- Job: fix the frame plate of a small drone to a strut of the plastic ball around it. Five clips carry the whole frame.
- Datum: the axis of the M2 screw through the plate's tip, and the plate's mid-plane.
- Plate: 3 mm thick, with a round tip of 7.5 mm diameter and a 2.2 mm hole.
- Strut: horizontal, square to the clip, centre line 9.0 mm outboard of the screw and 0.2 mm below the mid-plane. Its section is 5.5 x 5.1 mm, rounded, and tilted 27°. Cross ribs on it, 0.3 mm proud of its inner face, leave 9.7 mm between them. At four of the five places the clip stands 0.4 mm off the middle of that gap.
- At two of the five places a 4 mm round boss stands under the plate, its centre 7 mm inboard of the screw. It carries an ear of the tail bar, 1.5 mm thick, which lies 1.3 mm below the plate and takes the same screw.
- Fitting: pushed on from outside, over strut and plate. The screw is driven from below, and nobody should have to hold a nut.
- Load: a 0.17 kg frame falling 3 m, 5 J, shared by five clips or landing mostly on one.
- 25,000 a year; one slide at most in the mould.

The clip has to spring open over a strut thicker than the plate, then hold in a crash. PA6 is tough and bends far enough at 1.3 mm thickness.

It is a loop with two tabs. The 5.9 mm bore is round, so the strut's tilt doesn't matter, and about 0.25 mm tight, so it grips. The tabs lie 3 mm apart on the plate's faces, with 0.6 mm chamfers at their mouth to lead the strut in. They end 4.3 mm past the screw, 0.7 mm short of the boss. The lower tab, 1.3 mm thick, just fills the gap between plate and ear. A width of 9 mm fits between the strut's ribs where the clip stands midway. At the other four places it overlaps one rib by 0.05 mm, which does no harm, as the ribs stay within the bore.

A boss on the upper tab has a hexagonal pocket, so that an M2 lock nut can't turn while the screw is driven from below. Nuts measure 3.82 to 4.00 mm across flats. A plain pocket of 3.95 mm would hold the largest 0.05 mm tight but leave the smallest 0.13 mm loose, and the screw could push it out. So the pocket is 4.05 mm across flats, which clears every nut, and each of its six flats has a crush rib 0.15 mm high. That leaves 3.75 mm between opposite ribs, 0.07 mm tight on the smallest nut and 0.25 mm on the largest, which flattens each rib by 0.125 mm. The ribs run the way the slide pulls, and lean back at the mouth to lead the nut in.

The mould parts across the middle of the width, with 0.5° of draft each way, so loop and tabs need no slide. The single slide forms the screw hole and nut pocket.

The model, in build123d:

```python
"""Cage clip."""

import functools
from build123d import *

M2_CLEAR = 2.2
NUT_AF = 4
CLIP_W, CLIP_WALL, CLIP_DRAFT = 9, 1.3, 0.5
LOOP_R = 2.95
CLIP_SCREW, CLIP_TAIL = 8.7, 4.3  # loop's centre to the screw; screw to the end of the tabs
CLIP_BOSS_D, CLIP_BOSS_H = 8, 1.5
NUT_PLAY, NUT_RIB, NUT_LEAD = 0.05, 0.15, 0.3  # the pocket clears the largest nut, and its crush ribs grip the smallest
PLATE_T = 3


@functools.cache
def clip_body():
    """Loop, tabs and boss. The screw is at the origin, and the loop lies toward +x."""
    with BuildPart() as clip:
        with BuildSketch(Plane.XZ) as side:
            with Locations((CLIP_SCREW, 0)):
                Circle(LOOP_R + CLIP_WALL)
                Rectangle(CLIP_SCREW + CLIP_TAIL, PLATE_T + 2 * CLIP_WALL, align=(Align.MAX, Align.CENTER))
                Circle(LOOP_R, mode=Mode.SUBTRACT)
                Rectangle(2 * CLIP_SCREW, PLATE_T, align=(Align.MAX, Align.CENTER), mode=Mode.SUBTRACT)
            necks = [v for v in side.vertices() if 0 < v.X < CLIP_SCREW]
            fillet([v for v in necks if abs(v.Y) > PLATE_T / 2 + 0.1], 1.5)
            fillet([v for v in side.vertices() if v.X > 0 and abs(v.Y) < PLATE_T / 2 + 0.1], 0.6)
            chamfer([v for v in side.vertices() if v.X < 0 and abs(v.Y) < PLATE_T / 2 + 0.1], 0.6)  # lead-in for the strut
        extrude(amount=CLIP_W / 2, both=True, taper=CLIP_DRAFT)
        with BuildSketch(Plane.XY.offset(PLATE_T / 2 + CLIP_WALL / 2)):
            Circle(CLIP_BOSS_D / 2)
        extrude(amount=CLIP_WALL / 2 + CLIP_BOSS_H, taper=5)
        fillet(clip.faces().filter_by(Plane.XY).sort_by(Axis.Z)[-1].edges(), 0.5)
    return clip.part


def clip_holes():
    """The screw's hole, and the pocket that grips its nut and keeps it from turning."""
    with BuildPart() as holes:
        Cylinder(M2_CLEAR / 2, PLATE_T + 2 * CLIP_WALL + 1)
        for height, lead in ((0, 0), (CLIP_BOSS_H - NUT_LEAD, 0), (CLIP_BOSS_H, NUT_LEAD)):
            with BuildSketch(Plane.XY.offset(PLATE_T / 2 + CLIP_WALL + height)):
                RegularPolygon((NUT_AF + NUT_PLAY) / 2 + lead, 6, major_radius=False)
                with PolarLocations((NUT_AF + NUT_PLAY) / 2 + lead, 6, 30):
                    Circle(NUT_RIB, mode=Mode.SUBTRACT)  # a half-round crush rib on each flat
        loft(ruled=True)
    return holes.part


with BuildPart() as clip:
    add(clip_body())
    add(clip_holes(), mode=Mode.SUBTRACT)

result = clip.part
```
